This block joins one link of a folding arm to its upright elbow pin. The datum is the pin's axis, at the level of the link tube's centre.

1. The link is a 65 mm tube, S355. It comes in from +x and is joined for good.
2. The pin is hollow, pressed in from below, with a 52.06 mm seat. Its head, 58 mm across and 5 high, has its upper face 22.3 mm below the datum. The link's weight rests on that head.
3. Under the head turns a sprocket hub, 52 mm across, whose top is 28.5 mm below the datum.
4. A chain passes underneath, 38.4 mm below the datum.
5. The upper arm's block turns above, from 39.5 mm up.
6. Bending through the joint reaches 1 kN·m.

40 a year. The pin must stand square to the tube.

Everything here follows from 77.9 mm of height between the chain and the upper block. Bright square bar of 75 mm fits it with only the ends and one side milled, and S355 welds well to the tube. The block is 104 mm long and 74 wide.

A socket 65.2 mm across and 5 deep locates the tube for welding. The pin's seat is bored after that, so weld distortion can't tilt the pin.

The seat is 52 mm over 59.8 mm of height. Under 1 kN·m its edge pressure is about 6 × 10⁶ / (52 × 59.8²) = 32 MPa. Below it a 59 mm recess, 15.2 deep, takes the pin's head, and the top of the sprocket hub with 3.5 mm all round.

Beside the recess 7.5 mm of wall remains on each side. If the whole height had only that, the stress would be 10⁶ / (15 × 75² / 6) = 71 MPa.

The model, in OpenSCAD:

```openscad
// Elbow foot. The origin is on the pin's axis at the block's underside, 37.5 below the brief's datum.

$fn = 96;

LEAD = 0.5;  // lead-in chamfer of seats, spigots and shaft ends
LOW_Z = 794;
BLOCK_H = 75;
TUBE_D = 65;
SOCKET = 5;
LOW_W = 74;
ELBOW_FOOT_L = 104;
ELBOW_SEAT = 52;
ELBOW_HEAD = [58, 5];
SPROCKET_L = 22;
UNDER_Z = 781;
ELBOW_PIN_Z = UNDER_Z + SPROCKET_L + 1.2;  // a shim and the shaft's end play

shoulder = ELBOW_PIN_Z + ELBOW_HEAD[1] - LOW_Z;
eps = 0.01;

// The cutters start at z = 0 and go into the work along +z.
module drilled(d, depth) {
    translate([0, 0, -eps])
        cylinder(d = d, h = depth + eps);
}

// A fitted seat with its lead-in.
module bored(d, depth, lead = LEAD) {
    rotate_extrude()
        polygon([
            [0, -eps],
            [d / 2 + lead, -eps],
            [d / 2 + lead, 0],
            [d / 2, lead],
            [d / 2, depth],
            [0, depth]
        ]);
}

module tube_socket() {
    bored(TUBE_D + 0.2, SOCKET);
}

difference() {
    translate([-ELBOW_FOOT_L / 2, -LOW_W / 2, 0])
        cube([ELBOW_FOOT_L, LOW_W, BLOCK_H]);

    drilled(ELBOW_HEAD[0] + 1, shoulder);

    translate([0, 0, shoulder])
        bored(ELBOW_SEAT, BLOCK_H, 1);

    translate([ELBOW_FOOT_L / 2, 0, BLOCK_H / 2])
        rotate([0, -90, 0])
            tube_socket();
}
```
